- The foot of a drone's landing leg: it grips the ground, softens the landing and closes the leg's open end.
- It fits on an aluminium tube, 12 mm outside with a 1 mm wall, that leans 36° from vertical.
- A hard landing presses it upward with 90 N.
- It must stay on when the leg is pulled from the aircraft or dragged through grass.
- Wet ground, sunlight, -20 to 40 °C.
- 1,600 a year.

Grip, sunlight and frost point to EPDM, moulded in one piece and bonded to the tube.

Because the leg leans, the foot lands on its rim and not on its flat sole. It therefore flares to 25 mm, and the rim is rounded to 5 mm so that it rolls on to the ground without a sharp edge to tear.

Along the tube the landing load is 90 x cos 36° = 73 N. The tube's end is a ring of only 35 mm², so it presses with about 2 MPa. A sole 8 mm thick keeps that ring from cutting through.

The socket is 21 mm deep and 12.04 mm across, which gives about 790 mm² of bond. Above the flare the foot narrows to a 15 mm neck, so little stands out to catch in grass. It is widest just above the rounded rim. The mould parts there, and both ends draw out freely.

CAD program (CadQuery, mm):

```python
"""Foot. From the sole's middle, z down the leg."""

import cadquery as cq

LEG_D = 12
FOOT_D, FOOT_NECK, FOOT_L, FOOT_EDGE, FOOT_SOLE = 25, 15, 29, 5, 8


def outline(corners):
    """A sketch through corners (x, y) or (x, y, radius), each rounded by its radius."""
    points = [corner[:2] for corner in corners]
    sketch = cq.Sketch().polygon([*points, points[0]])
    for x, y, radius in (corner for corner in corners if corner[2:]):
        sketch.reset().vertices(cq.selectors.NearestToPointSelector((x, y, 0))).fillet(radius)
    return sketch.reset()


section = [(0, 0), (FOOT_D / 2, 0, FOOT_EDGE), (FOOT_D / 2, -FOOT_EDGE - 2, 5), (FOOT_NECK / 2, 6 - FOOT_L, 10), (FOOT_NECK / 2, -FOOT_L, 0.6), (LEG_D / 2 + 0.02, -FOOT_L), (LEG_D / 2 + 0.02, -FOOT_SOLE), (0, -FOOT_SOLE)]
foot = cq.Workplane("XZ").placeSketch(outline(section)).revolve(360, (0, 0, 0), (0, 1, 0))

result = foot
```
